The water cannon of a firefighting robot stands on this part and gets its water through it. The datum is the top face and the pipe's axis.

- Above: a gasket and a foot to the DN100 PN16 pattern, 220 mm outside, with eight M16 studs on a 180 mm circle, set astride the centrelines. A stud's lower end is 20 mm long.
- Below: a stainless riser pipe, 88.9 mm outside, ends 4 mm under the top face. A stainless support ring, 152 mm outside, stands round it and is cut to suit.
- A deck panel surrounds the part with a 226 mm opening.

Water comes at up to 1.2 MPa. With the jet straight up, its recoil of 2.64 kN acts 168 mm off the axis. The deck is often wet. 50 a year.

Stainless 304 plate matches the pipe, resists the water and welds to both neighbours. The outline and holes are flat work, so a laser cuts them and the eight holes are then tapped M16.

The thickness is 20 mm because that gives each stud its full thread. The load is modest: 2.64 kN × 168 mm = 443 N m puts about 1.2 kN on the worst stud, and the water's thrust of 7.7 kN over the 90.5 mm bore, since it also fills the recess under the gasket, adds about 1 kN.

The bore is 90.5 mm, and the pipe's end lies 4 mm down in it and leaves a recess for the weld under the gasket's face. Stock pipe of this size may measure up to 89.6 mm, so a bore of 89.1 mm, close round the nominal pipe, would be 0.5 mm too small for it. At 220 mm outside, the part matches the foot and keeps 3 mm to the deck. The studs' inner edges pass 6 mm outside the support ring.

The part in CadQuery (millimetres):

```python
"""Riser flange. Its underside lies at z = 0, and the top face, the brief's datum, at z = 20."""

import cadquery as cq

PIPE_D = 88.9
FLANGE_D = 220
RISER_FLANGE_T = 20


def flange(t, bore, bolt_hole):
    return (
        cq.Workplane("XY")
        .circle(FLANGE_D / 2)
        .circle(bore / 2)
        .extrude(t)
        .faces(">Z")
        .workplane(origin=(0, 0, t))
        .polarArray(180 / 2, 22.5, 360, 8)
        .hole(bolt_hole)
    )


result = flange(RISER_FLANGE_T, PIPE_D + 1.6, 16)  # stock pipe may measure up to 89.6
```
